When the screws of an air shower's nozzle panel are out, the panel must stay on the wall until the fitter lifts it off. Two pins near its top edge hold it. Please design the pin.

Datum is the wall's passage face. The wall is 1.5 mm stainless sheet with a 6.2 hole for each pin, and its back can be reached before the booth is closed. A foam gasket lies on the face, with a 14.5 hole round the pin. It is 3 thick, and 2 once the panel is screwed down. The panel is 1.5 thick and has an 11 hole, whose middle then lies 2.3 below the pin's.

Panel and nozzles weigh about 16 kg, and for a moment one pin may carry everything: 157 N. Gloved hands and wet cloths pass over the pin daily, with detergent or alcohol. There are two panels in a booth, and we need 1200 pins a year.

The panel has to slip over a head, drop and stay caught, which calls for a headed pin. It is round all over, so I turn it from stainless 304 bar, 9 long.

- The head is 10, for the panel's 11 hole. Its 2 chamfer leads the hole on. All the head's edges are broken by 0.3, since its back corner stands 1 clear of the screwed-down panel, where a sharp one can cut gloves and catch cloths. That leaves 1.7 of flat behind the head to catch the panel.
- The neck is 6. The panel drops onto it, and the head then stands 2 above the hole's edge. Screwed down, the panel clears the neck by 0.2, so the pins don't fight the screws.
- The neck ends 4.5 from the wall: 3 of slack gasket plus 1.5 of panel.
- The collar is 14, inside the gasket's hole, and squares the pin to the wall. At 1.5 thick it stays below the squeezed gasket, and can't hold the panel off.
- The spigot is 6 x 1.5, flush with the wall's back. It is welded there, so no weld shows in the passage.

With everything on one pin, 157 N x 3.75 mm on 21 mm³ gives 28 MPa.

The model, in OpenSCAD:

```openscad
// Hanging pin. Its collar stands on the wall, and its spigot is welded from behind.

$fn = 96;

T = 1.5;
PIN_HEAD = 10;
PIN_NECK = 6;
PIN_COLLAR = 14;
PIN_NECK_Z = [1.5, 4.5];
PIN_L = 7.5;
PIN_EDGE = 0.3;  // breaks the head's edges, for gloves and cloths

head = PIN_HEAD / 2;
neck = PIN_NECK / 2;
collar = PIN_COLLAR / 2;
low = PIN_NECK_Z[0];
high = PIN_NECK_Z[1];
bevel = head - neck;

rotate_extrude()
    polygon([
        [0, -T], [neck, -T], [neck, 0],
        [collar, 0], [collar, low], [neck, low],
        [neck, high], [head - PIN_EDGE, high], [head, high + PIN_EDGE],
        [head, PIN_L - bevel - PIN_EDGE], [head - PIN_EDGE, PIN_L - bevel + PIN_EDGE],
        [head - bevel + PIN_EDGE, PIN_L - PIN_EDGE], [head - bevel - PIN_EDGE, PIN_L], [0, PIN_L]
    ]);
```
